Behind a robot's base, a 4 mm steel plate with the cable connectors closes a cast box, and the joint must keep out dust and splashed water to IP54. The box's machined face has an opening 200 mm wide and 148 mm high. The plate is 228 x 176 mm with 6 mm corner radii. Both are centred on one point, from which six M6 screws lie at (±108, ±55) and (0, ±82). The plate comes off for service and goes back on. Provide the seal between the two faces; 300 a year.

Both faces are flat and the screws stand about 110 mm apart, so a thin flat gasket seals well and needs no groove in the casting. I choose solid EPDM, 1 mm thick, squeezed to about 0.8 mm. It resists weather and water, though not oil, and springs back when the plate is removed.

The outside follows the plate, and the opening follows the box, which gives a 14 mm band all round. The six holes are Ø6.6, so the screws hold the gasket in place during fitting. They sit toward the outside of the band and leave 4.7 mm of unbroken rubber between each hole and the opening, so water that creeps along a screw is still kept out.

A steel-rule die cuts outline, opening and holes in one stroke.

The model, in build123d:

```python
"""Plate gasket."""

from functools import cache
from build123d import *

BOX_HALF = 118
BOX_BOTTOM = 22
BOX_TOP = 202
BOX_WALL = 16
PANEL_W = 228
PANEL_H = 176
PANEL_SCREWS = [(-108, -55), (-108, 55), (0, 82), (108, 55), (108, -55), (0, -82)]
HOLE_CORNER = 2
GASKET_T = 1
CLEARANCE = {3: 3.4, 4: 4.5, 5: 5.5, 6: 6.6, 8: 9, 10: 11, 12: 13.5, 16: 17.5}


def gasket_face(outside, corner, opening, holes, d):
    with BuildSketch() as gasket:
        RectangleRounded(*outside, corner)
        RectangleRounded(*opening, HOLE_CORNER, mode=Mode.SUBTRACT)
        with Locations(*holes):
            Circle(d / 2, mode=Mode.SUBTRACT)
    return gasket.sketch


def plate_gasket_face():
    return gasket_face((PANEL_W, PANEL_H), 6, (2 * (BOX_HALF - BOX_WALL - 2), BOX_TOP - BOX_BOTTOM - 2 * BOX_WALL), PANEL_SCREWS, CLEARANCE[6])


@cache
def make_plate_gasket():
    with BuildPart() as gasket:
        extrude(plate_gasket_face(), GASKET_T)
    return gasket.part


result = make_plate_gasket()
```
